This is the axle of a robot's knee. It holds a fork at the thigh's end together round two hardened sleeves, on which the shank's bushes turn.

Measured along the axle from one outer face of the fork:

- Fork prongs: 0 to 4.9 and 29.1 to 34 mm, bored 12 mm, with a 0.5 mm chamfer at 0. The flats round the bores are 17 mm wide, and a step stands 15 mm from the axle.
- Sleeves: bore 12.1 mm, together 24.1 mm long. They must be clamped end to end between the prongs.
- Bushes: centred at 11 and 23 mm.
- Peak loads: 3.5 kN across the axle, shared by the bushes, and a further 5.7 kN at each bush in opposite directions.
- The shank must be removable on site.
- Rain and grit. 60 needed a year.

Nothing turns on this pin, because the sleeves take the wear. It can stay soft, so I turn it from 303 stainless steel, which cuts easily and resists rust.

The prongs support the pin about 29 mm apart. The opposed bush loads bend it with some 20 N m and the cross load with 15 N m. On 11.97 mm diameter with an M6 hole that is about 220 MPa if the pin bears it all. That is close to the steel's yield, but the stiff sleeves round it take a share.

A 17 mm head, 2 mm thick, bears on one flat. The shank is 33.7 mm long, 0.3 mm less than the fork's width. An M6 screw and a large washer, 18 mm across and 1.6 mm thick because an ordinary one is no wider than the bore, can therefore draw the prongs in by the 0.1 mm that they stand clear of the sleeves. Removing that screw frees the pin. But a pin that is round all over can turn with a tight or gritty thread once the screw's grip is broken, and then the shank may not come off on site. So the head has a 6 mm hexagon socket, 5 mm deep, by which a key holds the pin. I broach it in a 6.1 mm hole, drilled 7 mm deep to leave room for the chips. That hole ends about level with the prong's inner face, where the pin bends much less than under the bushes.

CAD program (OpenSCAD, mm):

```openscad
// Knee pin. z = 0 is the fork's outer face under the head; distances along the axle from that face run toward -z.

$fn = 96;
eps = 0.01;

EDGE = 0.5;  // chamfer round the head
SLIP = 0.03;
FORK_W = 34;
KNEE_PIN_D = 12;
PIN_HEAD_T = 2;
KNEE_HEAD_D = 17;
// hexagon socket in the head, across flats
KEY = 6;
KEY_DEPTH = 5;
// drilled before the socket is broached, with room for the chips
KEY_DRILL = 6.1;
KEY_DRILL_DEPTH = 7;

diameter = KNEE_PIN_D;
grip = FORK_W;
head = KNEE_HEAD_D;
thread = 6;

shank_r = (diameter - SLIP) / 2;
tip = 0.3 - grip;
tip_chamfer = 0.4;

module blank() {
    rotate_extrude()
        polygon([
            [0, PIN_HEAD_T],
            [0, tip],
            [shank_r - tip_chamfer, tip],
            [shank_r, tip + tip_chamfer],
            [shank_r, 0],
            [head / 2, 0],
            [head / 2, PIN_HEAD_T - EDGE],
            [head / 2 - EDGE, PIN_HEAD_T]
        ]);
}

difference() {
    blank();

    translate([0, 0, tip - eps])
        cylinder(d = thread, h = 3 * thread + eps);

    translate([0, 0, PIN_HEAD_T - KEY_DRILL_DEPTH])
        cylinder(d = KEY_DRILL, h = KEY_DRILL_DEPTH + eps);

    // a key holds the pin here while its screw is undone
    translate([0, 0, PIN_HEAD_T - KEY_DEPTH])
        cylinder(r = KEY / 2 / cos(30), h = KEY_DEPTH + eps, $fn = 6);
}
```
